Seven of these, side by side, make the surface of an outdoor coffee table, so 70,000 are needed a year.

- Datum: centre of the surface; x along the slats, z up.
- The seven share a width of 593 mm. Gaps must be equal, no more than 7 mm for the sake of glasses and fingers, and at least 4 mm so that rain falls through.
- The table's end bars have their inner edges at x = ±470. Allow for coating and weld scatter there.
- Three cross bearers, 25 mm wide, support them at x = -385, 0 and 385. Their upper faces are at z = -12.
- Load: a hand leaning with 300 N anywhere on a single slat.
- The upper face is on show and must stay free of marks from joining. The table has to stay light enough for one person to carry.

Seven slats of 80 mm leave six gaps of 5.5 mm in the 593 mm width. At 938 mm long, each has 1 mm to spare at both ends.

The bearers set the depth at 12 mm. A solid aluminium bar of that size would weigh 2.4 kg, so the slat is a hollow 6063 extrusion with 1.3 mm walls, at about 0.6 kg.

A hand midway between bearers gives at most 300 x 385 / 4 = 28,900 N mm. Over a section modulus of 1,027 mm³ that is 28 MPa. On the overhanging end, 84 mm past the bearer's centreline, it is 25 MPa at the weld, where softened metal is good for about 65 MPa.

The section is sawn square and welded to the bearers from below, face down, so the beads stay out of sight. The ends stay open and let water out. Powder coat goes on after welding, and the outer corners have a 1 mm radius.

CAD program (CadQuery, mm):

```python
"""Slat, drawn about its own middle: its upper face is at z = 6, where the brief's datum has z = 0."""

import cadquery as cq

LENGTH = 1100
TUBE_W = 80
EDGE_R = 1  # outside corners of all extrusions
RAIL_L = LENGTH - 2 * TUBE_W
SLAT_W = 80
SLAT_T, SLAT_WALL = 12, 1.3
SLAT_PLAY = 1  # at each end
SLAT_L = RAIL_L - 2 * SLAT_PLAY

result = (
    cq.Workplane("YZ")
    .rect(SLAT_W, SLAT_T)
    .extrude(SLAT_L / 2, both=True)
    .edges("|X")
    .fillet(EDGE_R)
    .cut(cq.Workplane("XY").box(SLAT_L, SLAT_W - 2 * SLAT_WALL, SLAT_T - 2 * SLAT_WALL))
)
```
